The handle of a snow pusher has two parallel legs, each telescopic. This is the fixed half of a leg. Datum: the pivot at its foot; distances run up the leg.

- Foot: an M8 pivot bolt at 0 and an 8 mm locking pin at 100 mm, both crosswise, between bracket cheeks 30.8 mm apart. Other metal lies 27 mm from the pivot.
- Sliding half: a 25 mm square tube inside. Its lower end travels between 328 and 465 mm, and at least 100 mm must stay engaged.
- Clamp: an M8 weld nut with a 10.4 mm pilot, on the outer side face at 518 mm. Its bolt presses on the sliding tube with 1.25 kN.
- A 25 mm square cross-brace is welded to the inner side face at 150 mm.
- Bending at the locking pin: 120 N·m.
- Rain, salt, −30 °C.
- Volume: 40,000 a year.

The neighbours leave little choice of section: it must fit between cheeks 30.8 mm apart and take a 25 mm tube. Stock 30 × 2 mm square tube in S355 does both, with a 26 mm bore and 1 mm of sliding play. At the locking pin 120 N·m over 1,800 mm³ gives 67 MPa. The 2 mm wall also carries the weld nut, so no thread is cut in thin metal.

The tube ends at 565 mm, which keeps 100 mm engaged when the inner end is at 465 mm. At the foot it runs 20 mm past the pivot. Its corners then sweep 25 mm, inside the 27 mm available.

Pivot and pin holes are 8.2 mm, drilled through both walls and masked from the powder coat, because slack here is multiplied up to the hands. A 10.5 mm hole in one wall centres the nut's pilot. The work is sawing and drilling in a jig.

The part in CadQuery (millimetres):

```python
"""Lower tube."""

import cadquery as cq

OVERHANG = 20
TILT_R = 100
LOWER, LOWER_TOP, KNOB_AT = 30, 565, 518
LOWER_WALL = 2
TUBE_HOLE = 8.2
NUT_HOLE = 10.5


def square_tube(size, wall, start, end):
    plane = cq.Workplane("XY", origin=(0, 0, start))
    outer = plane.rect(size, size).extrude(end - start).edges("|Z").fillet(2 * wall)
    inner = (
        plane.rect(size - 2 * wall, size - 2 * wall)
        .extrude(end - start)
        .edges("|Z")
        .fillet(wall)
    )
    return outer.cut(inner)


tube_holes = (
    cq.Workplane("YZ")
    .pushPoints([(0, 0), (0, TILT_R)])
    .circle(TUBE_HOLE / 2)
    .extrude(LOWER, both=True)
)
nut_hole = (
    cq.Workplane("YZ", origin=(LOWER / 2, 0, KNOB_AT))
    .circle(NUT_HOLE / 2)
    .extrude(-2 * LOWER_WALL)
)

result = (
    square_tube(LOWER, LOWER_WALL, -OVERHANG, LOWER_TOP)
    .cut(tube_holes)
    .cut(nut_hole)
)
```
